An aluminium earth bar, 40 mm high and 10 mm thick, runs along the breaker and bonds its tanks to the frame and to the control cabinet. At each end it needs a solid place to be screwed down with one M12 screw, which reaches 27 mm beyond the bar. The same part should serve both ends.

- **Frame end:** the bar's back face stands 30 mm in front of the web of a steel channel. The web has no hole there.
- **Cabinet end:** nothing lies behind the bar. The cabinet's sheet wall stands square to it, 40 mm beyond the screw's axis. In the other direction a beam ends 37 mm from that axis.

Fault current is 40 kA for up to 1 s. Frame and cabinet are coated, but this joint must stay bare, outdoors, for the breaker's life. We build 600 a year.

One block fits both ends if it can be welded by its back or by its end. It is 30 mm deep, which fills the gap to the channel's web, and it reaches 40 mm past the screw, which meets the cabinet's wall. The other way it stops 20 mm from the screw, clear of the beam. Its 40 mm height matches the bar.

The web has no hole for a bolt, so the M12 thread is in the block itself. It runs right through, and the screw engages over 27 mm.

The material is stainless 304L, sawn from flat bar and tapped. Its contact face is masked when frame and cabinet are coated, and then needs only contact grease; bare mild steel would rust under the bar.

At the frame end the block itself carries 40,000 / (60 x 40 - 113) = 17 A/mm². The weld round its back is narrower, so heating is to be tested.

The model, in CadQuery:

```python
"""Earth block. Drawn from its bolt, on the bare face that takes the Earth bus."""

import cadquery as cq

RIB_T = 20
SADDLE_T = 10
EARTH_BUS = (40, 10)
EARTH_BLOCK_L = 60

width, depth = EARTH_BUS[0], RIB_T + SADDLE_T

# The XZ workplane faces -Y, so the block and its hole run down from the bare face.
result = (
    cq.Workplane("XZ")
    .center(EARTH_BLOCK_L / 2 - width / 2, 0)
    .rect(EARTH_BLOCK_L, width)
    .extrude(depth)
    .cut(cq.Workplane("XZ").circle(12 / 2).extrude(depth))
)
```
